Each phase of our charger's power module has a choke, through which a rectifier switching at 100 kHz boosts 480 V mains to 800 V. Please design the choke's ring core.

It will carry 44 turns of 2 mm enamelled wire at 16 A rms, which is 22.6 A at the crest of the mains wave. Allow 4 mm for the winding on every face of the ring. The wire is wound through the eye by a shuttle, so the eye must stay open.

The wound ring stands on edge in a saddle 65 mm across and 28 mm long, measured along the ring's axis. Its neighbours on the same axis stand 42 mm away, centre to centre, or 40 mm for a filter choke 35 mm long. Leave 4 mm between windings for cooling air, up to 40 °C.

With six per charger, we need 18,000 a year.

This choke carries the module's mains current, so its core must not saturate at the crest. On a mean path of π × 46 = 145 mm, 44 turns at 22.6 A give 44 × 22.6 / 0.145 = 6,900 A/m. An ungapped ferrite ring with a permeability of 2,000 would need 17 T at that field, and ferrite saturates below 0.5 T. Iron powder has its gap spread between the grains, and their insulation limits eddy currents at 100 kHz. The ring is pressed along its axis and cured.

It measures 57 mm outside, 35 mm inside and 28 mm long. With 4 mm of winding all round, the outside comes to 65 mm and fits the saddle. Its length comes to 36 mm, which leaves 4.5 mm for air at the filter choke. The wound eye is 27 mm across for the shuttle.

Chamfers of 1 mm and a 0.1 mm epoxy coat protect the wire's enamel.

CAD program (build123d, mm):

```python
"""Boost core."""

import math
from build123d import *

RING_OUT = 57
RING_IN = 35
RING_L = 28


def figure(points, plane=Plane.XY):
    """A closed outline; a third number rounds its corner."""
    with BuildSketch(plane) as outline:
        corners = [p[:2] for p in points]
        area = sum(a[0] * b[1] - b[0] * a[1] for a, b in zip(corners, corners[1:] + corners[:1]))
        Polygon(*(corners if area > 0 else corners[::-1]), align=None)
        for radius in sorted({p[2] for p in points if len(p) == 3}):
            fillet([min(outline.vertices(), key=lambda v: math.dist((v.X, v.Y), p[:2])) for p in points if p[2:] == (radius,)], radius)
    return outline.sketch


def turned(points, mode=Mode.ADD):
    """A profile of (radius, z), turned about Z."""
    revolve(figure(points, Plane.XZ), Axis.Z, mode=mode)


with BuildPart() as core:
    turned([(RING_IN / 2, -RING_L / 2), (RING_OUT / 2, -RING_L / 2), (RING_OUT / 2, RING_L / 2), (RING_IN / 2, RING_L / 2)])
    chamfer(core.edges().filter_by(GeomType.CIRCLE), 1)

result = core.part
```
